It joins a stirrer's magnet rotor to the motor shaft and fixes the rotor's height without adjustment. Heights are from the shaft's end. The shaft is 5.98 mm in diameter, with a flat 2.5 mm from its axis along the last 15 mm. A plastic carrier, 8 mm high, is moulded round the upper part, its underside at -6 mm. Directly beneath lies a 2 mm steel disc with a 15 mm bore, which must run true. The motor's mounting plate is at -17 mm and a fixed film at +3.5 mm. Peak torque is 57 mN m, at up to 1,500 rpm in both directions. The build rate is 4,000 a year.

Height without adjustment means a blind bore: its floor rests on the shaft's end, and one turned depth, 16 mm, places the rotor. Free-cutting brass suits the turning and tapping, and does not disturb the magnets' field.

The lower body is 14.95 mm in diameter and 10 mm long. It centres the steel disc with 0.05 mm of play and ends 1 mm above the mounting plate. An M4 hole, 6 mm below the shoulder, takes a set screw onto the flat, with over 4 mm of thread. The torque is only 57 / 3 = 19 N at the shaft's surface.

The neck is 10 mm in diameter and 8 mm high, as tall as the carrier. It is knurled against turning, and a groove 2 mm wide, down to 8.6 mm, locks the plastic endways. Knurling is done while the piece is solid, since the wall under the groove is later only 1.3 mm.

The part in build123d (millimetres):

```python
"""Hub. The neck is knurled and grooved to hold the carrier; z = 0 is the shoulder."""

from build123d import *

TOP = 59.5
GLASS_T = 3
MASK_T = 0.5
MASK_Z = TOP - GLASS_T - MASK_T
LONG_BOSS_Z = 33
M4 = 4
FILM_T, GUIDE_T = 0.25, 2
GUIDE_Z = MASK_Z - FILM_T - GUIDE_T
REFLECTOR_Z = GUIDE_Z - FILM_T
SHAFT_D = 6
SHAFT_OUT = 19
BRACKET_T = 2
MOTOR_Z = LONG_BOSS_Z - BRACKET_T
MAGNET_H = 8
ROTOR_GAP = 1.5
CARRIER_Z = REFLECTOR_Z - ROTOR_GAP - MAGNET_H
IRON_BORE = 15
HUB_D = IRON_BORE - 0.05  # it centres the back iron
HUB_L = 10
NECK_D = 10
NECK_R = 0.4
HUB_CHAMFER = 0.5
BORE_CHAMFER = 0.3
HUB_SEAT_Z = MOTOR_Z + SHAFT_OUT - CARRIER_Z  # the bore's floor stands on the shaft's end, and so sets the rotor's height
SET_SCREW_Z = -6  # below the shoulder, so that its key passes under the steel disc
HUB_GROOVE_D, HUB_GROOVE_Z, HUB_GROOVE_W = 8.6, 1.5, 2
UP = (Align.CENTER, Align.CENTER, Align.MIN)
DOWN = (Align.CENTER, Align.CENTER, Align.MAX)

with BuildPart() as hub:
    Cylinder(HUB_D / 2, HUB_L, align=DOWN)
    Cylinder(NECK_D / 2, MAGNET_H, align=UP)
    fillet(hub.edges().filter_by(GeomType.CIRCLE).group_by(Axis.Z)[1].sort_by(SortBy.RADIUS)[0], NECK_R)
    chamfer(hub.edges().group_by(Axis.Z)[0] + hub.edges().group_by(Axis.Z)[-1], HUB_CHAMFER)
    with BuildSketch(Plane.XY.offset(HUB_GROOVE_Z)):
        Circle(HUB_D / 2)
        Circle(HUB_GROOVE_D / 2, mode=Mode.SUBTRACT)
    extrude(amount=HUB_GROOVE_W, mode=Mode.SUBTRACT)
    with Locations(Location((0, 0, -HUB_L), (180, 0, 0))):
        CounterSinkHole(SHAFT_D / 2, SHAFT_D / 2 + BORE_CHAMFER, HUB_L + HUB_SEAT_Z, 90)
    with Locations(Location((0, 0, SET_SCREW_Z), (0, 90, 0))):
        Cylinder(M4 / 2, HUB_D, align=UP, mode=Mode.SUBTRACT)

result = hub.part
```
